- Lower body of a tracked pool robot; it carries everything else. It floods, under 2.6 kPa of suction.
- Datum: floor on the centre line, y rearward, z up, mm.
- Upper shell: seam at z 158; screws at (±151.2, −134), (±151.2, −78), (±151.2, 60), (±35, 193).
- Side frames: faces at x ±155; screws at y/z −122/44, −34/34, −34/99, 80/28, 95/84.
- Sealed motor box: feet at z 21, (±80, −112) and (±80, −4). Its drive shafts leave at y −107, z 76 inside 15 mm hubs and must line up with the side frames.
- Brushes: radius 47.5 about y −188.6, z 46.9. Their support screws up at (±9, −122).
- Front panel: screws at x ±78, z 117 and 145.
- Dirt basket: stands at z 21.5 round a 176 x 36 intake at y 86.
- Two 50 mm drain flaps at (±42, −58); rubber skirt on six 5 mm stalks at y 121.
- Tail: 230 N from a hand or 40 mm hook.
- Sun, chlorine. 20,000 a year.

One piece has to line up frames, motor box and brushes, so I mould the hull whole in ASA, which stands sun and chlorine. Walls are 3 mm, and the mould parts at the seam. Slides form the flanks with their slanted ribs.

The belly lies at z 14. Ahead, the wall curves over the brushes and clears their fins by about 2.7 mm at the back.

Only the front two box feet stand in sockets, 2.5 mm high. They set the drive shafts against the side frames, and the rear feet stay free to take up tolerance.

A collar round the intake has a step at z 21.5 for the basket. Two low ribs stiffen the belly across.

Under the tail a recess ends in a lip 20 mm deep, 118 long and 3 thick. A hand's 230 N at mid-depth gives 230 x 10 / (118 x 9 / 6) = 13 MPa. A 40 mm hook works on about 60 mm of it, which gives 26 MPa, and more if it catches near the edge; that is to be tested.

CAD program (FreeCAD, mm):

```python
"""Hull."""

import math
import FreeCAD as App
import Part
from FreeCAD import Vector

SIDES = (1, -1)  # left, right
UP, DOWN, ASTERN = Vector(0, 0, 1), Vector(0, 0, -1), Vector(0, 1, 0)
DRAFT = 1
FINE_DRAFT = 0.6
WALL = 3
ROOT_R = 1.2
PILOT = {2.9: 2.3, 3.5: 2.8, 4.2: 3.3}  # by tapping screw
CLEAR = {2.5: 2.9, 2.9: 3.3, 3: 3.4, 3.5: 3.9, 4.2: 4.6}
BOSS = {2.9: 6.4, 3.5: 7.2, 4.2: 8.6}
FRONT_Y = -153
FRONT_R = 76
MODULE = 2
RING_TEETH = 58
PINION_TEETH = 12
MESH = MODULE * (RING_TEETH - PINION_TEETH) / 2
GEAR_HUB = 15
DRIVE_Y, DRIVE_Z = FRONT_Y + MESH, FRONT_R
FRAME_X = 155
FRAME_SCREWS = ((-122, 44), (-34, 34), (-34, 99), (80, 28), (95, 84))  # y, z
SUPPORT_SCREWS = ((9, -122), (-9, -122))
BELLY_Z, CHIN_Z, FLARE_Z, SEAM_Z, CREASE_Z = 14, 101, 148, 158, 164
NOSE_AXIS_Y, CHIN_R, CREASE_R = 700, 901.5, 910  # the nose is bowed about an upright axis
BELLY_PLAN = ((93, -215), (144.5, -138, 20), (144.5, 96, 20), (120, 176, 20))
FLARE_PLAN = ((127, -215), (147, -138, 20), (147, 176, 20), (124, 208, 20))
CREASE_PLAN = ((129, -215), (168, -120, 40), (159, 180, 28), (128, 220, 28))
HOOD_Y, HOOD_R, BELLY_EDGE = -139.5, 50, 6
FLUTE_PITCH, FLUTE_W, FLUTE_H, FLUTE_Z, FLUTES = 8, 4, 0.7, (100, 145), 30
BUMPER_Y, BUMPER_Z, BUMPER_H = 168, 142, 0.8  # a raised band round the tail, under the flare
LIP_H = 3
PANEL = ((118, 105, 16), (126, SEAM_Z))
PANEL_SCREWS, PANEL_LUG_Y = [(s * 78, z) for s in SIDES for z in (117, 145)], -186
SLOT_X, TOWER_D, TOWER_BORE = 151.2, 10.6, 6.4  # the shell is screwed on before the side frames; in service a long driver passes between them and the hull
TOWERS = [(s * x, y, z0, z1) for s in SIDES for x, y, z0, z1 in ((SLOT_X, -134, 150, 167), (SLOT_X, -78, 150, 179), (SLOT_X, 60, 150, 168), (35, 193, 136.5, 176))]
GRIP_W, GRIP_Y, GRIP_Z, GRIP_LIP_Y, GRIP_LIP_H = 120, 177, 135, 199.8, 20  # recess under the tail, with a lip for hand and retrieval hook
BOX_FEET, FOOT_Z = [(s * 80, y) for s in SIDES for y in (-112, -4)], 21
FOOT_SOCKET, FOOT_SOCKET_H = (9.6, 8.95, 4.3), 2.5  # the front feet stand in sockets, which line the drive shafts up with the side frames
FLOOR_Z = BELLY_Z + WALL
INTAKE = (176, 36)
INTAKE_Y = 86
INTAKE_H = 16.5
BASKET_Z = FLOOR_Z + 4.5
STEP_W = 4.8
DRAINS = [(s * 42, -58) for s in SIDES]
STRIP_Y = 121
STRIP_STALKS = (-110, -66, -22, 22, 66, 110)
PLUG_HOLE = 5


def slope(degrees):
    return math.tan(math.radians(degrees))


def polar(radius, degrees, centre=(0, 0)):
    return centre[0] + radius * math.cos(math.radians(degrees)), centre[1] + radius * math.sin(math.radians(degrees))


def frame(at, x_dir, z_dir):
    return App.Placement(Vector(*at), App.Rotation(x_dir, z_dir.cross(x_dir), z_dir, "ZXY"))


def level(z):
    return App.Placement(Vector(0, 0, z), App.Rotation())


def across(y):
    """The upright plane at y. Its coordinates are x and z, and it looks ahead."""
    return App.Placement(Vector(0, y, 0), App.Rotation(Vector(1, 0, 0), 90))


def behind(y, z=0, tilt=0):
    """All that lies behind a plane across the hull, which may be tilted."""
    space = Part.makeBox(400, 500, 400, Vector(-200, 0, -200))
    space.Placement = App.Placement(Vector(0, y, z), App.Rotation(Vector(1, 0, 0), tilt))
    return space


def rect(width, length, radius=0, at=(0, 0)):
    return [(at[0] + i * width / 2, at[1] + j * length / 2, radius) for i, j in ((1, -1), (1, 1), (-1, 1), (-1, -1))]


def both(half):
    return [*half, *[(-p[0], *p[1:]) for p in reversed(half)]]


def inset(corners, steps):
    """Moves each edge of an anticlockwise outline inward, by one step or by a step of its own."""
    steps = steps if isinstance(steps, (list, tuple)) else [steps] * len(corners)
    moved = []
    for k, p in enumerate(corners):
        before, here, after = (Vector(*q[:2]) for q in (corners[k - 1], p, corners[(k + 1) % len(corners)]))
        a, b = (here - before).normalize(), (after - here).normalize()
        turn = a.cross(b).z
        q = here + (b * steps[k - 1] - a * steps[k]) * (1 / turn)
        radius = p[2] if len(p) > 2 else 0
        moved.append((q.x, q.y, radius and max(radius - math.copysign(1, turn) * min(steps[k - 1], steps[k]), 0.3)))
    return moved


def outline(corners, plane):
    """A closed wire through corners (u, v) or (u, v, radius)."""
    runs = []
    for k, p in enumerate(corners):
        before, here, after = (Vector(*q[:2]) for q in (corners[k - 1], p, corners[(k + 1) % len(corners)]))
        a, b, radius = (before - here).normalize(), (after - here).normalize(), p[2] if len(p) > 2 else 0
        run = [here]
        if radius:
            half = a.getAngle(b) / 2
            reach = radius / math.tan(half)
            run = [here + a * reach, here + (a + b).normalize() * (radius / math.sin(half) - radius), here + b * reach]
        runs.append([plane.multVec(q) for q in run])
    edges = []
    for run, following in zip(runs, runs[1:] + runs[:1]):
        if len(run) > 1:
            edges.append(Part.Arc(*run).toShape())
        edges.append(Part.makeLine(run[-1], following[0]))
    return Part.Wire(edges)


def prism(corners, plane, height):
    """An outline raised straight from its plane."""
    return Part.Face(outline(corners, plane)).extrude(plane.Rotation.multVec(Vector(0, 0, height)))


def ruled(*sections):
    """A solid through (corners, plane) sections."""
    return Part.makeLoft([outline(*section) for section in sections], True, True)


def tapered(corners, plane, height, draft=DRAFT):
    """An outline raised from its plane, narrowing by one draft or by a draft for each edge."""
    drafts = draft if isinstance(draft, (list, tuple)) else [draft] * len(corners)
    return ruled((corners, plane), (inset(corners, [height * slope(d) for d in drafts]), plane * level(height)))


def new_edges(sources, combined):
    """The edges of a combined shape that lie on no edge of its sources."""
    old = Part.makeCompound([e for shape in sources for e in shape.Edges if not e.Degenerated])
    found = []
    for e in combined.Edges:
        if e.Degenerated:
            continue
        middle = e.valueAt((e.FirstParameter + e.LastParameter) / 2)
        if old.distToShape(Part.Vertex(middle))[0] > 1e-3:
            found.append(e)
    return found


def blended(room, radius, features):
    """A hollow less what stands in it, with the roots of those features rounded."""
    left = room.cut(features)
    return left.makeFillet(radius, new_edges([room, *features], left))


def post(at, diameter, length, way=UP, draft=FINE_DRAFT):
    """A round boss or core pin of that diameter at its start, narrowing along its way."""
    if draft:
        return Part.makeCone(diameter / 2, diameter / 2 - length * slope(draft), length, Vector(*at), way)
    return Part.makeCylinder(diameter / 2, length, Vector(*at), way)


def pilot(at, screw, length, way=UP):
    """The cored hole of a tapping screw."""
    return post(at, PILOT[screw] + 0.1, length, way)


def rib(start, end, z, height, thickness):
    """A rib between two points of the plan, thickest at z."""
    run = Vector(*end) - Vector(*start)
    middle = ((start[0] + end[0]) / 2, (start[1] + end[1]) / 2, z)
    return tapered(rect(run.Length, thickness), frame(middle, run, UP), height, FINE_DRAFT)


def rooted(at, diameter, length, radius=ROOT_R):
    """A round boss on a flat floor, with its root rounded."""
    root, foot = diameter / 2, diameter / 2 + radius + 0.1
    profile = [(0, -0.5), (foot, -0.5), (foot, 0), (root, 0, radius), (root - length * slope(FINE_DRAFT), length), (0, length)]
    return Part.Face(outline(profile, across(0))).revolve(Vector(0, 0, 0), UP, 360).translated(Vector(*at))


def nose(depth):
    """All that lies behind the bowed front, less a depth."""
    face = lambda z: CHIN_R - depth + (CREASE_R - CHIN_R) * (z - CHIN_Z) / (CREASE_Z - CHIN_Z)
    return Part.makeCone(face(0), face(200), 200, Vector(0, NOSE_AXIS_Y, 0))


def band(depth, z0, z1):
    """The upright belt line between seam and crease, less a depth."""
    lean = lambda z: depth + (z - CREASE_Z) * slope(DRAFT)
    return ruled(*[(inset(both(CREASE_PLAN), lean(z)), level(z)) for z in (z0, z1)])


def hull_plan(z):
    return [tuple(a + (b - a) * (z - BELLY_Z) / (FLARE_Z - BELLY_Z) for a, b in zip(p, q)) for p, q in zip(both(BELLY_PLAN), both(FLARE_PLAN))]


def intake_plan(grow=0.0):
    return inset(rect(*INTAKE, 6, (0, INTAKE_Y)), -grow)


def grip_recess(depth):
    """The recess under the tail, grown by a depth."""
    recess = tapered(inset(rect(GRIP_W, 80, 14, (0, GRIP_Y + 40)), -depth), level(0), GRIP_Z + depth)
    roof = max(recess.Faces, key=lambda f: f.CenterOfMass.z)
    return recess.makeFillet(ROOT_R + depth, roof.Edges)


def grip_lip():
    """It hangs from the recess's roof on a rounded root."""
    half = [(WALL / 2 - GRIP_LIP_H * slope(FINE_DRAFT), -GRIP_LIP_H), (WALL / 2, 0, ROOT_R), (WALL, 0), (WALL, 0.5)]
    return prism(both(half), frame((1 - GRIP_W / 2, GRIP_LIP_Y, GRIP_Z), ASTERN, Vector(1, 0, 0)), GRIP_W - 2)


def hull_body(depth=0.0):
    """The hull as one solid up to the seam, less a depth."""
    low, knee = BELLY_Z + depth, FLARE_Z + 0.8 * depth
    hood = inset([(HOOD_Y + 2, 0), (HOOD_Y, CHIN_Z, HOOD_R), (-260, CHIN_Z), (-260, 0)], -depth)
    block = ruled(
        (inset(hull_plan(low), depth), level(low)),
        (inset(hull_plan(knee), depth), level(knee)),
        (inset(both(CREASE_PLAN), 0.3 + 1.7 * depth), level(SEAM_Z)),
    )
    belly = min(block.Faces, key=lambda f: f.CenterOfMass.z)
    block = block.makeFillet(BELLY_EDGE - depth, belly.Edges)
    recesses = [prism(hood, frame((-200, 0, 0), ASTERN, Vector(1, 0, 0)), 400), grip_recess(depth)]
    body = block.cut(recesses)
    if depth == WALL:
        body = body.makeFillet(ROOT_R, new_edges([block, *recesses], body))
    return body.common(nose(depth))


def flank(side):
    """The hull's side wall. Its coordinates are y and, nearly, z."""
    lean = (FLARE_PLAN[1][0] - BELLY_PLAN[1][0]) / (FLARE_Z - BELLY_Z)
    return frame((side * (BELLY_PLAN[1][0] - BELLY_Z * lean), 0, 0), ASTERN, Vector(1, 0, -side * lean))


def flutes():
    """Slanted ribs on the flanks, up to the rear corner."""
    low, high = FLUTE_Z
    corner = lambda z: BELLY_PLAN[2][1] - 10 + (FLARE_PLAN[2][1] - BELLY_PLAN[2][1]) * (z - BELLY_Z) / (FLARE_Z - BELLY_Z)
    tops = [corner(high) - k * FLUTE_PITCH for k in range(FLUTES)]
    return [[(y - (high - low) - FLUTE_W, low), (y - (high - low), low), (y, high), (y - FLUTE_W, high)] for y in tops]


def tower_room(x, y, z1):
    """The counterbore under a shell screw."""
    return post((x, y, z1 - WALL), TOWER_BORE, z1 - 88, DOWN, -FINE_DRAFT)


def panel_opening():
    return prism(both([PANEL[0], (PANEL[1][0] + 0.5, SEAM_Z + 3.5)]), across(PANEL_LUG_Y - 0.5), 30)


def pinion_hole(side):
    return post((side * 140, DRIVE_Y, DRIVE_Z), GEAR_HUB + 1.5, 10, Vector(side, 0, 0), 0)


def lug_holes():
    return [post((x, PANEL_LUG_Y - 1, z), CLEAR[2.9], 6, ASTERN, 0) for x, z in PANEL_SCREWS]


towers = [post((x, y, z1), TOWER_D, z1 - z0 + 8, DOWN, -FINE_DRAFT) for x, y, z0, z1 in TOWERS]
free = [tower for tower in towers if tower.CenterOfMass.y > TOWERS[0][1] + TOWER_D]  # the front pair is merged with the wall
merged = [tower for tower in towers if tower.CenterOfMass.y <= TOWERS[0][1] + TOWER_D]

lugs = []  # for the front panel
for s in SIDES:
    x = s * PANEL_SCREWS[0][0]
    plate = tapered(rect(20, 3.6, at=(x + s * 2, PANEL_LUG_Y + 1.8)), level(CHIN_Z), 50, (FINE_DRAFT, FINE_DRAFT, FINE_DRAFT, 0))
    lugs.append(plate.fuse(rib((x + s * 7, PANEL_LUG_Y + 1), (x + s * 7, PANEL_LUG_Y + 11), CHIN_Z, 45, 2.4)))

fittings = list(merged)
fittings += [rooted((x, y, FLOOR_Z), 15, FOOT_Z - FLOOR_Z) for x, y in BOX_FEET]
fittings += [post((x, y, FOOT_Z + FOOT_SOCKET_H), 14.8, FOOT_SOCKET_H, DOWN, -2).cut(tapered(rect(*FOOT_SOCKET, (x, y)), level(FOOT_Z), 3, -8)) for x, y in BOX_FEET[::2]]
fittings += [post((x, y, BELLY_Z), BOSS[3.5] + 0.3, 13) for x, y in SUPPORT_SCREWS]
fittings += [tapered(intake_plan(2.5), level(BELLY_Z), WALL + INTAKE_H), tapered(intake_plan(STEP_W), level(BELLY_Z), BASKET_Z - BELLY_Z)]
fittings += [rib((s * 60, 135), (s * 60, 150), BELLY_Z, BASKET_Z - BELLY_Z, 2.2) for s in SIDES]
fittings += [rib((-143, y), (143, y), BELLY_Z, height, 2.2) for y, height in ((-92, 7.5), (32, 11))]

bumper = ruled(*[(inset(hull_plan(z), -BUMPER_H), level(z)) for z in (BUMPER_Z, FLARE_Z + 3)])
bumper = bumper.common(behind(BUMPER_Y, BUMPER_Z, 10))
lip = band(WALL + 0.3, SEAM_Z, SEAM_Z + LIP_H).common(behind(-185))  # locating lip
hull = hull_body().fuse([bumper, lip])
mouth = tapered(inset(both(CREASE_PLAN), 0.3 + 1.7 * WALL), level(SEAM_Z), 25, -DRAFT)
hull = hull.cut(blended(hull_body(WALL).fuse(mouth), ROOT_R, free + lugs).cut(fittings))
hull = hull.fuse([post((x, y, z1), TOWER_D, z1 - SEAM_Z, DOWN, -FINE_DRAFT) for x, y, _, z1 in TOWERS])
hull = hull.fuse(grip_lip()).removeSplitter()
hull = hull.cut(panel_opening())

hull = hull.fuse([post((s * FRAME_X, y, z), BOSS[4.2] + 0.4, 11, Vector(-s, 0, 0), -FINE_DRAFT) for s in SIDES for y, z in FRAME_SCREWS])  # for the side frames
roots = []
for e in hull.Edges:
    box = e.BoundBox
    if 144 < abs(box.Center.x) < 150 and box.XLength < 1:
        if any(math.hypot(box.Center.y - y, box.Center.z - z) < 3 for y, z in FRAME_SCREWS):
            roots.append(e)
hull = hull.makeFillet(ROOT_R, roots)
for s in SIDES:
    hull = hull.fuse([prism(flute, flank(s) * level(-FLUTE_H), 2 * FLUTE_H) for flute in flutes()])

# Pinion holes, intake, drains and screw holes
hull = hull.cut([pilot((s * FRAME_X, y, z), 4.2, 9.5, Vector(-s, 0, 0)) for s in SIDES for y, z in FRAME_SCREWS])
hull = hull.cut([pinion_hole(s) for s in SIDES])
hull = hull.cut([tapered(intake_plan(), level(BELLY_Z), 25), tapered(intake_plan(2.4), level(BELLY_Z), 6, 25)])
hull = hull.cut([post((x, STRIP_Y, BELLY_Z), PLUG_HOLE, WALL, draft=0) for x in STRIP_STALKS])
hull = hull.cut([post((*at, BELLY_Z), d, WALL, draft=0) for drain in DRAINS for at, d in [(drain, PLUG_HOLE), *[(polar(15, 60 * k, drain), 11) for k in range(6)]]])
hull = hull.cut([tower_room(x, y, z1) for x, y, _, z1 in TOWERS] + [post((x, y, FOOT_Z - WALL), 9.6, 5, DOWN, -2) for x, y in BOX_FEET])
hull = hull.cut([post((x, y, z1), CLEAR[2.9], WALL, DOWN, 0) for x, y, _, z1 in TOWERS] + [post((x, y, FOOT_Z), CLEAR[4.2], WALL, DOWN, 0) for x, y in BOX_FEET])
hull = hull.cut([pilot((x, y, BELLY_Z), 3.5, 11) for x, y in SUPPORT_SCREWS])
hull = hull.cut(lug_holes())

result = hull
Part.show(result)
```
